- Closes the gear room of a robot finger's drive and carries one end of every shaft.
- Datum: output axis x = y = 0; circuit board's face at z -3.2, gears above.
- Case: round nose bore 14.8; open side at z -1.5; locating hole 2.6 at x 18.3, y 5.9.
- Lid: recess from z -3.2 to -1.5, with the same nose bore and straight sides 14.8 apart to x 19.8.
- Output gear: turns on a ball bearing 6 x 10 x 2.5, from z -0.6. A 3 mm magnet on the axis faces the board.
- Shaft bushes, 1 mm long from z -3.05: 2 mm outside at (13.60, 3.87), (16.14, 0.52) and (13.64, -3.40); 3.5 mm at (8.70, 0).
- Lowest wheel: 9.72 across, at (8.70, 0), from z -2.05.
- M1.6 screws at x 18.3, y ±5.9 hold board and plate to the case.
- Passing the plate's edges: M1.6 case screws at x 6.2, y ±6.3; motor terminals, 1.9 across, at x 9.7, y ±5.95.
- Board parts need 1.5 mm of height round the axis.
- Peak load on the bearing: 115 N.
- 2,000 a year.

Gear centres depend on this plate, so the post, locating faces and bush seats are all milled in one holding. It is 7075, anodised, because little metal is left between the pockets.

A round step of 14.78 mm centres the plate in the nose bore, and a 2.58 mm peg in the locating hole stops it turning. One screw passes through the peg.

The output bearing sits on a post of 5.99 mm, bored 3.6 mm so that the magnet reaches down to its sensor. With 115 N acting 1.45 mm above the plate, the hollow post bends at 115 x 1.45 / 18, about 9 MPa.

A pocket of 10.02 mm clears the lowest wheel by 0.15 mm all round, and also below it. The web that holds the bushes is then only 0.85 mm thick. A relief of 0.15 mm underneath keeps the bushes off the board. A second pocket, 1.5 mm deep, makes room for the board's parts round the axis.

CAD program (OpenSCAD, mm):

```openscad
// Gear plate. Shuts the gear room. Its round nose pilots in case and lid, a peg clocks it, and the board is screwed to its back.

$fn = 96;
eps = 0.01;

DEPTH = 16.4;
BASE = 20.6;
NOSE_R = DEPTH / 2;
SEAM = -1.5;
LEAD_IN = 0.3;
CORNER_R = 1.6;
WALL = 0.8;
ROOM_R = 1.5;
WAIST_R = 1.1;
CASE_SCREWS = [[6.2, 6.3], [6.2, -6.3]];
BOARD_Z = -4;
BOARD_T = 0.8;
PLATE_SCREWS = [[18.3, 5.9], [18.3, -5.9]];
PLATE_BOSS = 1.8;
PLATE_PEG_D = 2.6;
PLATE_PLAY = 0.02;
PLATE_UNDER = BOARD_Z + BOARD_T;
PLATE_RELIEF = 0.15;
PLATE_WEB = -2.2;
PLATE_TOP = -0.8;
CHIP_ROOM = 1.5;
CHIP_ROOM_END = 2.8;
BEARING_BORE = 6;
BEARING_W = 2.5;
COLLAR_D = 7;
BEARING_Z = -0.6;
POST_D = BEARING_BORE - 0.01;
MOTOR_AT = [12.4, 0];
TERMINALS = [[9.7, 5.95], [9.7, -5.95]];
TERMINAL_NOTCH = 2.6;
MAGNET_WAY = 3.6;
STAGES = [  // module, pinion, wheel, shift
    [0.3, 7, 20, 0.3],
    [0.3, 7, 21, 0.3],
    [0.3, 9, 22, 0.3],
    [0.3, 9, 31, 0.3],
    [0.3, 11, 47, 0.3]
];
BUSH_SEATS = [2, 2, 2, 3.5];
END_PLAY = 0.1;
WHEEL_GAP = 0.15;
M16_CLEAR = 1.8;

function polar(radius, angle) = radius * [cos(angle), sin(angle)];
function centre_distance(stage) = stage[0] * (stage[1] + stage[2]) / 2;
function wheel_tip(stage) = stage[0] * (stage[2] + 2 - 2 * stage[3]);
function bearing_of(a, b) = atan2(b[1] - a[1], b[0] - a[0]);

// Centres of motor, first to fourth shaft and output, from the centre distances.
function shaft_places(third_angle = -34.5, second_angle = 57.5) =
    let (
        to = [for (stage = STAGES) centre_distance(stage)],
        fourth = [to[4], 0],
        third = fourth + polar(to[3], third_angle),
        second = third + polar(to[2], second_angle),
        across = norm(second - MOTOR_AT),
        opening = acos((pow(to[0], 2) + pow(across, 2) - pow(to[1], 2)) / (2 * to[0] * across)),
        first = MOTOR_AT + polar(to[0], bearing_of(MOTOR_AT, second) + opening)
    )
    [MOTOR_AT, first, second, third, fourth, [0, 0]];

SHAFTS = shaft_places();
CUP_SHOULDER = BEARING_Z + BEARING_W;
INSIDE = NOSE_R - WALL;
INSIDE_END = BASE - WALL;
POST_SHOULDER = BEARING_Z - END_PLAY / 2;
POST_END = CUP_SHOULDER - END_PLAY;
WHEEL_ROOM_D = wheel_tip(STAGES[3]) + 2 * WHEEL_GAP;

// Inner corner of the screw bosses
BOSS_X = PLATE_SCREWS[0][0] - PLATE_BOSS;
BOSS_Y = PLATE_SCREWS[0][1] - PLATE_BOSS;

// A flat shape, extruded between two heights.
module prism(low, high) {
    translate([0, 0, low])
        linear_extrude(high - low)
            children();
}

module discs(d, centres = [[0, 0]]) {
    for (at = centres)
        translate(at)
            circle(d = d);
}

module span(u0, u1, v) {
    translate([u0, -v])
        square([u1 - u0, 2 * v]);
}

module plate_outline(inset = 0, end = INSIDE_END) {
    hull() {
        circle(INSIDE - inset);
        for (side = [-1, 1])
            translate([end - ROOM_R, side * (INSIDE - inset - ROOM_R)])
                circle(ROOM_R);
    }
}

// The space between the terminals and the end, around the screw bosses.
module boss_room() {
    offset(r = -PLATE_BOSS)
        offset(delta = PLATE_BOSS) {
            span(TERMINALS[0][0], BOSS_X, NOSE_R);
            span(TERMINALS[0][0], BASE, BOSS_Y);
        }
}

// Slots that run from their places out through the sides.
module side_slots(places, width) {
    for (at = places)
        hull()
            for (run = [0, 2])
                translate([at[0], at[1] + sign(at[1]) * run])
                    circle(d = width);
}

module chip_room() {
    offset(r = CORNER_R)
        offset(delta = -CORNER_R)
            intersection() {
                circle(INSIDE - WALL);
                span(-NOSE_R, CHIP_ROOM_END, NOSE_R);
            }
}

module post() {
    prism(POST_SHOULDER - eps, POST_END - LEAD_IN)
        discs(POST_D);
    translate([0, 0, POST_END - LEAD_IN])
        cylinder(h = LEAD_IN, d1 = POST_D, d2 = POST_D - 2 * LEAD_IN);
}

difference() {
    union() {
        prism(PLATE_UNDER, SEAM)
            plate_outline(PLATE_PLAY / 2, INSIDE_END - END_PLAY);
        prism(SEAM - eps, PLATE_TOP)
            discs(2 * INSIDE - PLATE_PLAY);
        prism(SEAM - eps, PLATE_TOP)
            discs(PLATE_PEG_D - PLATE_PLAY, [PLATE_SCREWS[0]]);
        prism(PLATE_TOP - eps, POST_SHOULDER)
            discs(COLLAR_D);
        post();
    }

    prism(PLATE_WEB, PLATE_TOP + eps) {
        discs(WHEEL_ROOM_D, [SHAFTS[4]]);
        boss_room();
    }

    prism(PLATE_UNDER - eps, SEAM + eps) {
        side_slots(CASE_SCREWS, 2 * WAIST_R);
        side_slots(TERMINALS, TERMINAL_NOTCH);
    }

    prism(PLATE_UNDER - eps, PLATE_UNDER + CHIP_ROOM)
        chip_room();

    prism(PLATE_UNDER - eps, PLATE_UNDER + PLATE_RELIEF) {
        boss_room();
        span(0, BOSS_X, BOSS_Y);
    }

    prism(PLATE_UNDER - eps, POST_END + eps) {
        for (i = [0 : 3])
            discs(BUSH_SEATS[i], [SHAFTS[i + 1]]);
        discs(MAGNET_WAY, [SHAFTS[5]]);
    }

    prism(PLATE_UNDER - eps, PLATE_TOP + eps)
        discs(M16_CLEAR, PLATE_SCREWS);
}
```
